Between a steel pinion and a plastic rack we need an intermediate gear that lifts the drive point of a robot's cabin door.

Datum: the axis of its fixed pin.
- The pin is steel, 7.95 in diameter. The gear runs on it between a 14 collar and a 12 washer, 8.4 apart.
- Pinion: module 1, 20 degrees, 26 teeth, 8 wide, axis 31 below.
- Rack: module 1, 8 wide, pitch line 18 away.

Running load is 30 N at the teeth. If somebody forces the shut door, 100 N. It makes just under three turns each way at about 58 rpm, a few dozen times a day, and should be quiet. Grease is allowed. Indoor air, sometimes damp. 4,000 a year.

The centres fix the gear: 31 − 13 = 18 mm pitch radius, so 36 teeth of module 1. For quiet running at low load I mould it in PA6, which runs greased straight on the steel pin and needs no bush.

The teeth bear it. With a face of 8 mm and a form factor of 0.30, 30 N gives 12.5 MPa and a forced door's 100 N gives 42 MPa.

To shrink evenly and stay round, the gear has walls of like thickness: a rim of about 2.75 mm under the teeth, a 3 mm web and a hub wall of 2.4 mm. Three gates on the web fill it evenly. Their stubs end level with the gear's side, but outside the collar, so nothing rubs on them.

Nylon swells a little in damp air, so the teeth are thinned for 0.2 mm of backlash and the bore is 8.2 mm. The 8 mm width leaves 0.4 mm of end play.

CAD program (CadQuery, mm):

```python
"""Idler. Rim, web and hub of even walls; it runs greased on its pin."""

import math
import cadquery as cq

MODULE = 1
IDLER_TEETH = 36
FACE_W = 8
IDLER_HUB = 13
IDLER_RIM = 28
IDLER_WEB = 3
IDLER_BACKLASH = 0.2
IDLER_GATES_R, IDLER_GATE_D = (IDLER_HUB + IDLER_RIM) / 4, 2.4
IDLER_PIN_D = 8
IDLER_PLAY = 0.2


def lean(height, angle):
    return height * math.tan(math.radians(angle))


def spur_gear(teeth, backlash):
    """Involute teeth, one of them on +x."""
    pitch_r = MODULE * teeth / 2
    base, root, tip = pitch_r * math.cos(math.radians(20)), pitch_r - 1.25 * MODULE, pitch_r + MODULE
    involute = lambda r: math.sqrt((r / base) ** 2 - 1) - math.acos(base / r)
    half = lambda r: (math.pi * MODULE / 2 - backlash) / (2 * pitch_r) + involute(pitch_r) - involute(max(r, base))
    polar = lambda r, angle: (r * math.cos(angle), r * math.sin(angle))
    radii = [base + (tip - base) * (k / 4) ** 1.5 for k in range(5)]
    pitch = 2 * math.pi / teeth

    gear = cq.Workplane("XY").moveTo(*polar(root, -half(root)))
    for i in range(teeth):
        mid = i * pitch
        rising = [polar(r, mid - half(r)) for r in radii]
        falling = [polar(r, mid + half(r)) for r in radii[::-1]]
        gear = (
            gear.lineTo(*rising[0])
            .spline(rising[1:], includeCurrent=True)
            .threePointArc(polar(tip, mid), falling[0])
            .spline(falling[1:], includeCurrent=True)
            .lineTo(*polar(root, mid + half(root)))
            .threePointArc(polar(root, mid + pitch / 2), polar(root, mid + pitch - half(root)))
        )
    return gear.close()


bore, hub, rim, deep = (IDLER_PIN_D + IDLER_PLAY) / 2, IDLER_HUB / 2, IDLER_RIM / 2, (FACE_W - IDLER_WEB) / 2
half = [(bore, 0), (hub, 0), (hub + lean(deep, 2), deep), (rim - lean(deep, 2), deep), (rim, 0), (rim + 1, 0)]
points = half + [(x, FACE_W - z) for x, z in half[::-1]]
profile = (
    cq.Sketch()
    .polygon(points + points[:1])
    .vertices(cq.selectors.BoxSelector((0, 1, -1), (rim, FACE_W - 1, 1)))
    .fillet(1)
    .reset()
)
body = cq.Workplane("XZ").placeSketch(profile).revolve(360, (0, 0, 0), (0, 1, 0))

# the gates' stubs
gates = (
    cq.Workplane("XY")
    .polarArray(IDLER_GATES_R, 0, 360, 3)
    .circle(IDLER_GATE_D / 2)
    .extrude(deep, taper=-3)
)

result = (
    spur_gear(IDLER_TEETH, IDLER_BACKLASH)
    .extrude(FACE_W)
    .cut(cq.Workplane("XY").circle(rim + 1).extrude(FACE_W))
    .union(body)
    .union(gates)
)
```
